We need a bracket that hangs one side of a 10 kg battery from a drone's rail and guides the lift-out tank beside it. Datum: middle of the aircraft, x along the rail, y outward.

- The rail's flat top runs from y = 136 to 176, with M5 holes at (±38, 167).
- The battery rests on it at (±44.5, 110), with 9 mm pins going down there. Its 11 mm wide latches pass down at x = ±44.5 and hook outward under an edge at y = 125.
- A 50 × 22 mm socket body stands at (0, 113) and slides in from the inner side; its M4 screws are at x = ±31.
- The tank's wall reaches y = 100 out to x = ±72, then turns outward at 45 degrees.

Landings reach 2 g. Wet, with farm chemicals. 2,000 a year, the same piece left and right.

Everything here meets at one level, so a flat plate does the job: 3 mm 6061-T6, laser cut, tumbled and anodised. No tool is needed at this volume.

At 2 g each side carries 98 N, 26 mm inside the rail's edge. That is 2.5 N m on a section 117 mm wide, or about 15 MPa.

The inner edge follows the tank's wall at about 1.5 mm, so the plate itself is the guide. A notch 50.6 mm wide opens inward and lets the socket slide in. The pin holes are 9.4 mm, which gives 0.4 mm of play. Two 13 × 5 mm slots give the latches their edge at y = 125. The plate is symmetrical about x = 0, so one shape serves both rails.

The model, in CadQuery:

```python
"""Tank keeper. Lies on the rail and guides the tank between its lobes. The battery hangs on the two keepers; its socket slides into the left one's fork."""

import cadquery as cq

SIDES = (1, -1)
CLEAR = {2.9: 3.4, 3: 3.4, 3.5: 4, 4: 4.5, 4.2: 4.8, 5: 5.5, 6: 6.2}
RAIL = 40
RAIL_Y = 156
RAIL_BOLT_Y = 167
KEEPER_T, KEEPER_HALF, KEEPER_BOLT_X, TANK_PLAY = 3, 54, 38, 1.5
TANK_END = 232
TANK_FLANK = [(216, 20), (TANK_END, 34), (TANK_END, 108), (218, 122), (188, 122), (180, 129), (130, 129), (122, 124), (96, 124), (72, 100), (44, 100), (38, 96)]
SOCKET_Y = 113
SOCKET = (50, 22)
SOCKET_SCREW_X = 31
GUIDE_X = 44.5
GUIDE_Y = 110
GUIDE_D = 9
GUIDE_PLAY = 0.4
LATCH_Y = 122.5
LATCH_SLOT = (13, 5)


(x, y), edge = TANK_FLANK[-3], RAIL_Y + RAIL / 2
corner = (x - TANK_PLAY / 2, y + TANK_PLAY)
half = [corner, (corner[0] + 8, corner[1] + 8), (corner[0] + 8, corner[1] + 16), (KEEPER_HALF, edge - RAIL + 4), (KEEPER_HALF, edge)]

socket = (
    cq.Workplane("XY")
    .center(0, SOCKET_Y - SOCKET[1] / 2)
    .rect(SOCKET[0] + 0.6, 2 * SOCKET[1] + 0.6)
    .extrude(KEEPER_T)
    .edges("|Z")
    .fillet(2)
)
latches = (
    cq.Workplane("XY")
    .pushPoints([(s * GUIDE_X, LATCH_Y) for s in SIDES])
    .rect(*LATCH_SLOT)
    .extrude(KEEPER_T)
    .edges("|Z")
    .fillet(0.8)
)
keeper = (
    cq.Workplane("XY")
    .polyline(half + [(-x, y) for x, y in reversed(half)])
    .close()
    .extrude(KEEPER_T)
    .edges("|Z")
    .fillet(4)
    .cut(socket)
    .cut(latches)
)
for x, y, d in ((SOCKET_SCREW_X, SOCKET_Y, CLEAR[4]), (GUIDE_X, GUIDE_Y, GUIDE_D + GUIDE_PLAY), (KEEPER_BOLT_X, RAIL_BOLT_Y, CLEAR[5])):
    keeper = keeper.faces(">Z").workplane(origin=(0, 0, 0)).pushPoints([(x, y), (-x, y)]).hole(d)

result = keeper
```
